This gear and shaft turn a servo's horn with 0.80 N m at stall while a link pulls 107 N sideways at height 45.6, heights being in mm above the servo's bottom face; 200,000 are made a year. It is driven at 2.7:1 by a 10-tooth pinion (module 0.6, 25 degrees, shifted +0.35), 11.25 away at 27.4 to 32.7, under a wheel that starts at 32.7 and reaches within 3.6 of the shaft's axis, and it runs in a 6 x 2.5 ball bearing at 36.7 and on an 8 mm bronze bush at 25.2 to 27.7. The horn needs the 25-tooth, 5.9 mm spline from 40.6 to 44.6 and a 2.6 mm screw down to 37.4; a sensor fork 3.7 x 3 fills the axis from 27.9 to 34, and fixed ribs, from radius 5.4 outward and above 33, must stop the shaft at ±100 degrees, their faces lying at ±115.

Wheel, shaft, spline and stop are one moulding, so no joint carries the torque. At the spline's foot, 5.4 mm over a 2.2 mm hole, stall gives 27 MPa in shear and the link's pull about 36 in bending. The teeth see 98 N, about 67 MPa. PA6 with 30% glass carries all of these.

The wheel has 27 teeth and is 5.1 mm high. It is hollowed to a 1.6 mm web, which keeps the section thin for moulding. The neck is 6.7 mm, which keeps it clear of the passing wheel.

The journal is 5.98 mm and slips into the ball bearing, so the lid comes off freely. The bush is pressed into a 7.96 mm seat, and flats above it grip the fork's head by 0.08 mm.

A 30 degree tab, tied to the neck, meets the ribs at 100 degrees of turn. A notch in the spline's end sinks the gate's stub below the horn's seat.

CAD program (build123d, mm):

```python
"""Output gear."""

from math import acos, cos, degrees, pi, radians, sin, tan
from build123d import *

DRAFT = 0.5
INSIDE_R = 0.3
FIT = 0.06  # added to the diameter of the horn screw's pilot hole, which narrows with its draft
LEAD_IN, SMALL_LEAD_IN = 0.3, 0.2
SLIP, PRESS = 0.02, 0.04  # play and interference across the seats that ground cores mould to size
STAGES = [(9, 51, 0.3, 20, 9, 0.45, (0, 0.05)),
          (10, 45, 0.35, 25, 9.6, 0.3, (0, 0.05)),
          (10, 32, 0.45, 25, 9.6, 0.4, (0.01, 0.04)),
          (10, 27, 0.6, 25, 11.25, 0.35, (0.03, 0.03))]
WHEEL_TOOTH = (1, 1.15)
ROOT_ROUND = 0.25  # depth of the round root, in modules
WHEEL_4_Z = (27.2, 32.3)
END_PLAY = 0.2
GATE_WELL_D = 2
GATE_4 = (1.9, 0.6)
BUSH_D = 8
BUSH_Z = (25.2, 27.7)
COUPLER_W = 3.7
COUPLER_Z = (27.9, 34)
COUPLER_PRESS = 0.08
COUPLER_ROOM_D = 4.8
JAW_ROOT = 32.8
OUT_HUB_D, OUT_RIM_BORE, OUT_WEB_Z, OUT_NECK_D, OUT_CORE_D, OUT_CORE_TOP = 10, 12.2, (30.3, 31.9), 6.7, 2.8, 35
STOP_R, STOP_ANGLE, STOP_TOP = (3, 7.3), 30, 35.1  # tab on the output gear, tied to its neck
BEARING_BORE = 6
BEARING_W = 2.5
BEARING_Z = 36.7
SPLINE_TEETH, SPLINE_D, SPLINE_ROOT, SPLINE_Z = 25, 5.9, 5.4, (40.6, 44.6)  # Futaba 25T spline, nominally 6
HORN_PILOT = 2.1
HORN_PILOT_LOW = 36.4
SIDES = (-1, 1)


def lean(height):
    """How far a drafted wall leans over that height."""
    return height * tan(radians(DRAFT))


def level(z):
    return Plane.XY.offset(z)


def drafted(plan, root, tip, angle=DRAFT):
    """A sketch extruded from one height to another, narrowing toward its tip by the draft angle."""
    solids = []
    for island in plan.faces():
        with BuildPart() as body:
            with BuildSketch(level(root)):
                add(island)
            extrude(amount=tip - root)
            walls = [face for face in body.faces() if abs(face.normal_at().Z) < 0.01]
            draft(walls, level(root), angle if tip > root else -angle)
        solids += body.solids()
    return Part(solids)


def round_tip(core, end):
    """A core with the edges of its lowest (0) or highest (-1) face rounded, so that it leaves no sharp inside corner."""
    with BuildPart() as rounded:
        add(core)
        fillet(rounded.edges().group_by(Axis.Z)[end], INSIDE_R)
    return rounded.part


def circles(body, diameter, z):
    """The round edges of that diameter at that height."""
    return [e for e in body.edges().filter_by(GeomType.CIRCLE) if abs(2 * e.radius - diameter) < 0.1 and abs(e.arc_center.Z - z) < 0.01]


def polar(radius, angle):
    return radius * cos(radians(angle)), radius * sin(radians(angle))


def turned(*outline):
    """A solid of revolution about Z through (radius, height) points."""
    with BuildPart() as body:
        with BuildSketch(Plane.XZ):
            Polygon(*outline, align=None)
        revolve(axis=Axis.Z)
    return body.part


def peg(diameter, root, tip, mouth=0.0):
    """A drafted round boss or core pin from its root to its tip; mouth flares the root, as the lead-in of a hole."""
    r, way = diameter / 2, 1 if tip > root else -1
    flare = [(r + mouth, root), (r, root + way * mouth)] if mouth else [(r, root)]
    return turned((0, root), *flare, (r - lean(abs(tip - root)), tip), (0, tip))


def socket(diameter, mouth, floor, lead_in=LEAD_IN):
    """A parallel seat with a lead-in at its mouth."""
    r, way = diameter / 2, 1 if floor > mouth else -1
    return turned((0, mouth), (r + lead_in, mouth), (r, mouth + way * lead_in), (r, floor), (0, floor))


def rib(length, width, root, tip):
    with BuildSketch() as plan:
        Rectangle(length, width)
    return drafted(plan.sketch, root, tip)


def inv(angle):
    return tan(angle) - angle


def involute(teeth, module, pressure_angle, shift, tooth, thinning, first):
    """A spur gear in plan, with a tooth at the angle first."""
    alpha = radians(pressure_angle)
    base, tip, root = module * teeth / 2 * cos(alpha), module * (teeth / 2 + shift + tooth[0]), module * (teeth / 2 + shift - tooth[1])

    def half_tooth(radius):
        return degrees((pi / 2 + 2 * shift * tan(alpha) - thinning / module) / teeth + inv(alpha) - inv(acos(min(base / radius, 1))))

    start = max(base, root + ROOT_ROUND * module)
    flank = [(r, half_tooth(r)) for r in (start, (start + tip) / 2, tip)]
    foot, pitch, edges = flank[0][1], 360 / teeth, []
    for middle in (first + k * pitch for k in range(teeth)):
        for side in SIDES:
            edges.append(Edge.make_three_point_arc(*[polar(r, middle + side * a) for r, a in flank]))
        edges.append(Edge.make_three_point_arc(*[polar(tip, middle + k * flank[-1][1]) for k in (-1, 0, 1)]))
        edges.append(Edge.make_three_point_arc(polar(start, middle + foot), polar(root, middle + pitch / 2), polar(start, middle + pitch - foot)))
    return Face(Wire(edges))


def wheel_teeth(stage, facing):
    """The wheel of a stage, with a gap facing its pinion; its shift makes up the centre distance."""
    small, teeth, module, angle, centres, pinion_shift, (_, backlash) = STAGES[stage]
    alpha, mean_teeth = radians(angle), (small + teeth) / 2
    running = acos(module * mean_teeth * cos(alpha) / centres)
    shift = (inv(running) - inv(alpha)) * mean_teeth / tan(alpha) - pinion_shift
    return involute(teeth, module, angle, shift, WHEEL_TOOTH, backlash, facing + 180 / teeth)


def spline(play=0.0):
    """The 25-tooth serration in plan."""
    pitch = 360 / SPLINE_TEETH
    tooth = [(SPLINE_ROOT, -0.4), (SPLINE_D, -0.12), (SPLINE_D, 0.12), (SPLINE_ROOT, 0.4)]
    return Face(Wire.make_polygon([polar(d / 2 + play, (k + a) * pitch) for k in range(SPLINE_TEETH) for d, a in tooth]))


def flatted(diameter, flats):
    """A circle with two flats, in plan."""
    with BuildSketch() as shaft:
        Circle(diameter / 2)
        Rectangle(flats, 2 * diameter, mode=Mode.INTERSECT)
    return shaft.sketch


with BuildPart() as gear:
    with BuildSketch(level(WHEEL_4_Z[0])):
        add(wheel_teeth(3, 180))
    extrude(amount=WHEEL_4_Z[1] - WHEEL_4_Z[0])
    # Web between rim and hub
    add(peg(OUT_RIM_BORE, WHEEL_4_Z[0], OUT_WEB_Z[0]), mode=Mode.SUBTRACT)
    add(peg(OUT_RIM_BORE, WHEEL_4_Z[1], OUT_WEB_Z[1]), mode=Mode.SUBTRACT)
    add(peg(OUT_HUB_D, OUT_WEB_Z[0], BUSH_Z[0]))
    # Neck, journal that slips into the ball bearing, and spline
    add(peg(OUT_NECK_D, OUT_WEB_Z[1], BEARING_Z))
    for diameter, z in ((OUT_RIM_BORE, OUT_WEB_Z[0]), (OUT_HUB_D, OUT_WEB_Z[0]), (OUT_NECK_D, OUT_WEB_Z[1])):
        fillet(circles(gear, diameter, z), INSIDE_R)
    journal = (BEARING_BORE - SLIP) / 2
    add(turned((0, BEARING_Z), (journal, BEARING_Z), (journal, BEARING_Z + BEARING_W + END_PLAY), (SPLINE_D / 2 + SLIP / 2, SPLINE_Z[0]), (0, SPLINE_Z[0])))
    with BuildSketch(level(SPLINE_Z[0])):
        add(spline())
    extrude(amount=SPLINE_Z[1] - SPLINE_Z[0])
    add(turned((SPLINE_ROOT / 2 - 0.1, SPLINE_Z[1]), (BEARING_BORE / 2, SPLINE_Z[1] - 0.4), (BEARING_BORE / 2, SPLINE_Z[1])), mode=Mode.SUBTRACT)
    # Stop tab
    with BuildSketch(Plane.XZ.rotated((0, 0, -STOP_ANGLE / 2))):
        Polygon((STOP_R[0], OUT_WEB_Z[1]), (STOP_R[1], OUT_WEB_Z[1]), (STOP_R[1], STOP_TOP), (STOP_R[0], STOP_TOP), align=None)
    revolve(axis=Axis.Z, revolution_arc=STOP_ANGLE)
    # From below: seat of the bush, room for the coupler's jaws, flats for its head, and a core in the neck
    add(socket(BUSH_D - PRESS, *BUSH_Z, SMALL_LEAD_IN), mode=Mode.SUBTRACT)
    add(peg(COUPLER_ROOM_D + 2 * lean(JAW_ROOT - BUSH_Z[1]), BUSH_Z[1], JAW_ROOT, LEAD_IN), mode=Mode.SUBTRACT)
    with BuildSketch(level(JAW_ROOT)):
        add(flatted(COUPLER_ROOM_D, COUPLER_W - COUPLER_PRESS))
    extrude(amount=COUPLER_Z[1] - JAW_ROOT, mode=Mode.SUBTRACT)
    add(round_tip(peg(OUT_CORE_D, COUPLER_Z[1], OUT_CORE_TOP), -1), mode=Mode.SUBTRACT)
    add(peg(HORN_PILOT + FIT, SPLINE_Z[1], HORN_PILOT_LOW, LEAD_IN), mode=Mode.SUBTRACT)
    # A notch in the spline's end sinks the gate's stub under the horn's seat
    with Locations((GATE_4[0], 0)):
        add(round_tip(rib(2 * GATE_4[0], GATE_WELL_D, SPLINE_Z[1], SPLINE_Z[1] - GATE_4[1]), 0), mode=Mode.SUBTRACT)

result = gear.part
```
